This wall parts the switch compartment, on its left, from the capacitor bay of an indoor cabinet. Depths run from the cabinet's front face, heights from its inside floor, in mm.

- It fills the 1496 between floor and roof, and joins a front post at depth 2 and the back sheet at depth 446. Floor and roof are folded at front and rear.
- In the bay, hinge backing plates begin 28.5 from its left face.
- Three copper bars, 30 high and 10 deep, cross at depth 370 and heights 1208, 1268 and 1328. They carry 278 A at 50 Hz and need 19 of air to earthed metal. A light insulating plate surrounds them, on M4 screws 70 × 210 apart.
- An earth bar, 5 × 30 upright, crosses at depth 67.5, height 24.
- A cable grommet for a 32 hole sits at depth 270, height 848.
- A 720 long angle seats on the left face.

120 a year; no press tools over 300.

All three phases pass through one window. Their currents cancel there, while a separate hole for each would ring it with steel and heat the sheet. The window is 54 × 194 mm and leaves 22 mm between bars and steel.

The wall is a shallow channel of 2 mm DC01, laser cut, folded on the brake, welded in and powder coated. Its 22 mm flanges lie flat on the post and the back sheet, where they can be welded. Both point into the bay, and they end 6.5 mm short of the hinge plates. The four corners are notched by 4 mm; at the front this clears the folds of floor and roof.

The insulating plate is light, so its M4 screws are tapped straight into the sheet, with nearly three threads each. The earth bar's slot is 11 × 36 mm, 3 mm clear all round, so that the bar can be threaded through. The grommet has its 32 mm hole.

CAD program (CadQuery, mm):

```python
"""Partition, lying on its left face (z = 0): x is the cabinet's depth, y its height, and the flanges rise toward the bay."""

import cadquery as cq

SHELL_H = 1500
DEPTH = 450
SHEET = 2
BEND = 2 * SHEET  # outside radius of the shell's folds
FOOT_T = 5
CHANNEL_H = 75
SHELL_Z = FOOT_T + CHANNEL_H
FLOOR_Z = SHELL_Z + SHEET
BACK_Y = DEPTH - 2 * SHEET
FLANGE = 22
BRACKET_H = 24
PLATE_Y = BACK_Y - BRACKET_H - SHEET
BAR_W = 30
BAR_T = 10
BAR_RISE = 35
BAR_Y = PLATE_Y - BAR_RISE  # rear face of the bay's busbars; the three crossing bars are bolted on their front
BUS_PITCH = 60
BUS_Z = 1350
BARRIER_CLEAR = 22
BARRIER_RIM = 16
EARTH_Y = 65
EARTH_Z = 106
EARTH_T = 5
GROMMET_HOLE = 32
LOOM_GROMMET = (270, 930)


def pad(w, h, r, t, at):
    """A rectangle with round corners, extruded up from z = 0."""
    return cq.Workplane("XY").center(*at).rect(w, h).extrude(t).edges("|Z").fillet(r)


def bar_window(pitch):
    """Length and width of the one window through which three bars pass a steel wall."""
    return 2 * pitch + BAR_W + 2 * BARRIER_CLEAR, BAR_T + 2 * BARRIER_CLEAR


height = SHELL_H - 2 * SHEET
width = BACK_Y - SHEET
y, z = BAR_Y - 1.5 * BAR_T, BUS_Z - FLOOR_Z
window_l, window_w = bar_window(BUS_PITCH)

inside = (
    cq.Workplane("XY", origin=(SHEET + width / 2, height / 2, SHEET))
    .box(width - 2 * SHEET, height, FLANGE - SHEET, centered=(True, True, False))
    .edges("|Y and <Z")
    .fillet(BEND - SHEET)
)
notches = (
    cq.Workplane("XY", origin=(SHEET + width / 2, height / 2, 0))
    .rarray(width, height, 2, 2)
    .rect(2 * BEND, 2 * BEND)
    .extrude(FLANGE)
)
screws = (
    cq.Workplane("XY", origin=(y, z, 0))
    .rarray(window_w + BARRIER_RIM, window_l + BARRIER_RIM, 2, 2)
    .circle(4 / 2)  # tapped M4
    .extrude(SHEET)
)
grommet = (
    cq.Workplane("XY")
    .center(LOOM_GROMMET[0], LOOM_GROMMET[1] - FLOOR_Z)
    .circle(GROMMET_HOLE / 2)
    .extrude(SHEET)
)

result = (
    cq.Workplane("XY", origin=(SHEET + width / 2, height / 2, 0))
    .box(width, height, FLANGE, centered=(True, True, False))
    .edges("|Y and <Z")
    .fillet(BEND)
    .cut(inside)
    .cut(notches)
    .cut(pad(window_w, window_l, 5, SHEET, (y, z)))
    .cut(screws)
    .cut(grommet)
    .cut(pad(EARTH_T + 6, BAR_W + 6, 2, SHEET, (EARTH_Y + EARTH_T / 2, EARTH_Z - FLOOR_Z)))
)
```
